In a servo's gear train this wheel turns directly above a fixed hood, 5.6 mm across, that covers the motor's pinion. Zero is the face of the flanged bush in that hood: the hood's top lies at -0.25, the wheel of the stage before ends at -1.55, and the next wheel begins at 1.1. The driving steel pinion has 13 teeth of module 0.2, 20 degrees, shift +0.5, reaches from -2.15 to 1.05, and stands 5.6 mm away. It presses with 10.4 N at stall. The wheel is fixed on a steel pinion that rests 0.05 above the bush and has stub teeth of 2.04 mm over the tips, 0.7 long. Plan for 30,000 a year, running in grease.

Between the hood's top and the next wheel there is only 1.35 mm, which is little for a 10 N mesh in brass. The space beside the hood is free, so I make the wheel a cup: a 0.7 mm web above the hood, and a rim that hangs down round it.

That gives a face of 1.9 mm. The teeth are about 0.33 mm thick at the root, and a load at the tip of one tooth bends it with a lever of 0.39 mm: 6 x 10.4 x 0.39 / (1.9 x 0.33²) is about 118 MPa, well under the 300 MPa or so at which drawn brass yields. The recess is 6.2 mm across, which clears the hood by 0.3 mm all round and leaves 0.85 mm of rim under the teeth. There are 43 teeth, shifted by -0.5, with tips at 8.8 mm.

It is hollowed, reamed and parted off drawn brass pinion rod, held by its teeth so that the bore runs true. The bore is 2.0 mm, a 0.04 mm press over the steel stubs.

CAD program (build123d, mm):

```python
"""Second wheel. Z = 0 is the lower face of its rim, 1.15 below the bush's face; Z points up to the next wheel."""

import math
from collections import namedtuple
from build123d import *

PRESSURE_ANGLE = 20
FINE = 0.2
Gear = namedtuple("Gear", "module teeth shift tip_d thinning")  # the thinning of two mates is their backlash
WHEEL_2 = Gear(FINE, 43, -0.5, 8.8, 0.035)
ROOT_R = 0.35  # modules
WHEEL_2_T = 1.9
WHEEL_2_RECESS_D, WHEEL_2_WEB = 6.2, 0.7
WHEEL_2_BORE = 2.0
EDGE_BREAK = 0.1
UP = (Align.CENTER, Align.CENTER, Align.MIN)


def gear_profile(gear, z=0.0):
    """Involute teeth with rounded roots, and one tooth on +X."""
    module, teeth, shift, tip = gear.module, gear.teeth, gear.shift, gear.tip_d / 2
    angle = math.radians(PRESSURE_ANGLE)
    pitch, round_r = module * teeth / 2, module * ROOT_R
    base, root = pitch * math.cos(angle), pitch + module * (shift - 1.25)
    radial = base > root + 1.25 * round_r  # small gears have radial flanks under the base circle
    foot = max(base, root + round_r)
    involute = lambda a: math.tan(a) - a
    thickness = module * (math.pi / 2 + 2 * shift * math.tan(angle)) - gear.thinning
    half = lambda r: thickness / (2 * pitch) + involute(angle) - involute(math.acos(min(1, base / r)))
    at = lambda r, a: (r * math.cos(a), r * math.sin(a))
    flank = [(r, half(r)) for r in (foot + (tip - foot) * share for share in (0, 0.1, 0.3, 0.65, 1))]
    bulge = round_r * (1 - math.sqrt(0.5))
    fillet_points = [(root, half(foot) + round_r / root), (root + bulge, half(foot) + bulge / root), (root + round_r if radial else foot, half(foot))]
    step = 2 * math.pi / teeth
    edges = []
    for middle in (k * step for k in range(teeth)):
        for side in (-1, 1):
            low, high = ([at(r, middle + side * a) for r, a in points] for points in (fillet_points, flank))
            edges += [Edge.make_three_point_arc(*points) for points in (low, high[:3], high[2:])]
            if radial:
                edges.append(Edge.make_line(low[-1], high[0]))
        edges += [Edge.make_three_point_arc(at(tip, middle - half(tip)), at(tip, middle), high[-1]),
                  Edge.make_three_point_arc(low[0], at(root, middle + step / 2), at(root, middle + step - fillet_points[0][1]))]
    return Face(Wire(edges)).moved(Location((0, 0, z)))


with BuildPart() as gear:
    extrude(gear_profile(WHEEL_2), amount=WHEEL_2_T, dir=(0, 0, 1))
    Cylinder(WHEEL_2_RECESS_D / 2, WHEEL_2_T - WHEEL_2_WEB, align=UP, mode=Mode.SUBTRACT)
    with Locations((0, 0, WHEEL_2_T)):
        CounterSinkHole(WHEEL_2_BORE / 2, WHEEL_2_BORE / 2 + EDGE_BREAK, WHEEL_2_T, 90)

result = gear.part
```
